- Joins the two plastic shells of a curved pipette rack to its steel hinge. A user raises the rack by hand, with under 10 N.
- Datum: the hinge pin, rack lowered. The beam's centre line is an arc of 295 mm radius; its centre lies 5.5 mm outward of the pin and 295 mm to the side. The beam sweeps 53° from there.
- The hinge has a shelf 24 mm below the pin, from 5 to 39 mm outward, with M4 threads at 16 and 32 mm, 0.5 mm toward the arc's centre. An upright limb rises at its inner end.
- The shells leave a channel 18 mm wide along the arc, with a round outer end centred at 53.5°. Their bosses grip this part from above and below, 18 and 24 mm under the pin.
- 2.9 mm screws pass through the bosses at 11.25, 21.75, 32.25, 42.75 and 52.8°.
- Five 150 g pipettes and the rack's weight put about 1.35 N m on the hinge.
- 150 a year.

Two M4 screws must pass the whole rack's load to the hinge, and they should clamp metal. A flat strip does this and also holds the shells at five points.

It is 6 mm thick, which fills the space between the bosses and rests on the shelf. If it carried the full moment alone at an M4 hole, the stress would be 1,350 / (11.5 x 6² / 6) = 20 MPa, low for 6061-T6. Steel would add 26 cm³ x 5.3 = 138 g to a rack that is lifted by hand.

The strip is 16 mm wide and follows the 295 mm arc, with 1 mm free on each side of the channel. Its rounded inner end starts 7.3 mm from the pin, 2.3 mm clear of the hinge's limb. The outer end is rounded about a centre at 53° and runs 8 mm past it, so that it includes the last shell screw.

The curved outline is laser-cut from sheet without tooling. The holes are then drilled, 3.4 mm for the shells and 4.5 mm for the hinge.

The part in FreeCAD (millimetres):

```python
"""Rack core."""

import FreeCAD as App
import Part
from FreeCAD import Vector

Z = Vector(0, 0, 1)
CLEAR = {2.5: 2.9, 3: 3.4, 4: 4.5, 5: 5.5, 6: 6.6, 8: 9}
RACK_R = 295
RACK_H = 39
RACK_DROP = 21
RACK_START = 5.5
RACK_SWEEP = 53
RACK_STEP = 10.5
RACK_PLACES = [6 + RACK_STEP * k for k in range(5)]
RACK_SCREWS = [min(a + RACK_STEP / 2, RACK_SWEEP - 0.2) for a in RACK_PLACES]
CORE_W, CORE_T, CORE_SCREWS = 16, 6, [Vector(-16, -0.5, 0), Vector(-32, -0.5, 0)]


def holes(points, way, d, depth):
    return [Part.makeCylinder(d / 2, depth, p, way) for p in points]


def along_rack(angle):
    """A frame on the beam's curved centre line; -y is the side on which the pipettes hang."""
    centre = App.Placement(Vector(-RACK_START, -RACK_R, -RACK_DROP), App.Rotation(Z, angle))
    return centre * App.Placement(Vector(0, RACK_R, 0), App.Rotation())


def rack_strip(width, start, end):
    r = width / 2
    first, middle, last = [along_rack(a) for a in (start, (start + end) / 2, end)]
    outer, inner = Vector(0, r, 0), Vector(0, -r, 0)
    arcs = [
        Part.Arc(first.multVec(outer), middle.multVec(outer), last.multVec(outer)),
        Part.Arc(last.multVec(outer), last.multVec(Vector(-r, 0, 0)), last.multVec(inner)),
        Part.Arc(last.multVec(inner), middle.multVec(inner), first.multVec(inner)),
        Part.Arc(first.multVec(inner), first.multVec(Vector(r, 0, 0)), first.multVec(outer)),
    ]
    return Part.Face(Part.Wire([arc.toShape() for arc in arcs]))


core = rack_strip(CORE_W, 1.9, RACK_SWEEP).translated(Z * (-CORE_T / 2)).extrude(Z * CORE_T)
screws = holes([along_rack(a).Base + Z * CORE_T for a in RACK_SCREWS], -Z, CLEAR[3], 2 * CORE_T)
screws += holes(CORE_SCREWS, -Z, CLEAR[4], RACK_H)

result = core.cut(screws)
Part.show(result)
```
